- This housing fixes the upper end of an upright ball screw, in a slide that focuses an instrument.
- Datum: the screw's axis, at the shoulder on which the bearings' inner rings stand.
- Bearings: a preloaded pair, 32 mm outside and 20 mm wide, from the datum upward. The pair may be a few tenths narrower. The 16 mm screw passes below it.
- A square cap comes down on the outer rings, with four M4 screws in a 30 mm square.
- Seat: a pocket 2 mm deep in the slide's body, its floor 27 mm behind the axis. It is 116 mm wide with 6 mm corner radii, and runs from 5.05 mm below the datum to 19.45 mm above. Two M6 threads lie 39 mm to each side, 7 mm up.
- Thrust: 4.3 kN, up or down.
- A moving table passes 26 mm in front.
- 24 a year; clean room at 20 °C.

All the screw's thrust, 4.3 kN either way, passes through this part. I mill it from 6061-T6 and bore the bearing seat with the outline, which keeps the screw true to the mounting face.

The 32 mm seat is 19.4 mm deep, so a full-width pair stands 0.6 mm proud. Even a narrower pair is then nipped by the cap before the cap can touch the housing. Below, a 28 mm hole leaves a ledge 2 mm wide and 5 mm thick. It bears 4,300 / 188 mm² = 23 MPa.

The foot is 100 mm wide and 24.4 mm high. It fits the pocket with 0.1 mm of play, and the pocket's edge takes the thrust at 4,300 / (100 x 2) = 21.5 MPa. Its square corners stay clear of the pocket's radii.

In front of the axis the housing narrows to 44 mm, so the M6 heads sit beside the bearings. It ends 5 mm short of the table.

The model, in CadQuery:

```python
"""Upper bearing housing."""

import cadquery as cq

PITCH = {3: 0.5, 4: 0.7, 5: 0.8, 6: 1, 8: 1.25, 10: 1.5, 12: 1.75, 16: 2, 20: 2.5}
CLEARANCE = {3: 3.4, 4: 4.5, 5: 5.5, 6: 6.6, 8: 9, 10: 11, 12: 13.5, 16: 17.5}
LEAD_IN = 1
SCREW_X = 65
CHANNEL_X = 40
UPPER_BEARING = (12, 32, 20)
BEARING_PROUD = 0.6
HOUSING_W = 100
HOUSING_Y = (-39, 39)
CAP_SCREWS = [(-15, -15), (-15, 15), (15, -15), (15, 15)]
UPPER_HOUSING_Z = (-5, UPPER_BEARING[2] - BEARING_PROUD)
HOUSING_CROWN = (21, 44)
HOUSING_SEAT = 2
HOUSING_SCREW_Z = (-8, 7)
SHOULDER_R = 6.5


def tee(levels, wide, narrow):
    """An outline that steps in from its foot to its tip along x."""
    foot, shoulder, tip = levels
    half = [(foot, wide / 2), (shoulder, wide / 2), (shoulder, narrow / 2), (tip, narrow / 2)]
    return half + [(x, -y) for x, y in half[::-1]]


def bearing_housing(z, screw_z):
    floor = CHANNEL_X - HOUSING_SEAT - SCREW_X
    low, high = z
    return (
        cq.Workplane("XY", origin=(0, 0, low))
        .polyline(tee((floor, 0, HOUSING_CROWN[0]), HOUSING_W, HOUSING_CROWN[1]))
        .close()
        .extrude(high - low)
        # the cutter's radius at the shoulders
        .edges("|Z")
        .filter(lambda e: abs(e.Center().x) < 0.01 and abs(e.Center().y) < HOUSING_CROWN[1] / 2 + 1)
        .fillet(SHOULDER_R)
        .copyWorkplane(cq.Workplane("YZ", origin=(0, 0, screw_z)))
        .pushPoints([(y, 0) for y in HOUSING_Y])
        .hole(CLEARANCE[6], -floor)
    )


outside, (low, top) = UPPER_BEARING[1], UPPER_HOUSING_Z
top_plane = cq.Workplane("XY", origin=(0, 0, top))

result = (
    bearing_housing(UPPER_HOUSING_Z, HOUSING_SCREW_Z[1])
    .copyWorkplane(top_plane)
    .cboreHole(outside - 4, outside, top)
    # A 45 degree chamfer at the mouth of the bore
    .faces(">Z")
    .edges(cq.selectors.RadiusNthSelector(-1))
    .chamfer(LEAD_IN)
    # Blind tapped holes, drilled three pitches deeper than the thread
    .copyWorkplane(top_plane)
    .pushPoints(CAP_SCREWS)
    .cboreHole(round(4 - PITCH[4], 1), 4, 12, 12 + 3 * PITCH[4])
)
```
